The last piece of a crane's boom is a box tube that a technician pulls out by hand, and it must not come out altogether. It slides inside a six-sided tube. Under its flat bottom there is a gap of 16.8 mm to the outer tube's keel, and the gap shrinks towards both sides: 6 mm from the middle it is 14.9 mm. At the outer tube's mouth a plastic block, 40 mm wide, fills this gap and is screwed fast. Something on the sliding tube has to meet the block's rear face after 800 mm of travel. If the boom points 20° down with 165 kg on the hook and the locking pin is not in, it holds about 600 N. We make 60 cranes a year.

The block is already there, so the sliding tube only needs a lug that runs into it. I weld a small flat bar of S355 under the tube, cut by laser with the other plates.

It is 8 mm deep. In a gap of 14.9 mm or more this leaves nearly 7 mm to the keel, so it never scrapes. It is 12 mm wide, which keeps it in the deep middle of the gap. Its end face is 8 × 12 = 96 mm², and 600 N on that gives about 6 MPa, which the plastic can bear.

The bar is 30 mm long. The length is for the weld: two 30 mm runs along its sides take the pull in shear, and the front face stays free of weld so that it meets the block flat. The corners stay square, as nothing rubs on them.

CAD program (CadQuery, mm):

```python
"""Extension stop."""

import cadquery as cq

TIP_STOP = (30, 12, 8)  # a screw drawn tight on the keel holds the block at the mouth, which this lug under the extension meets

length, width, t = TIP_STOP

result = cq.Workplane("XY").box(length, width, t, centered=(False, True, False))
```
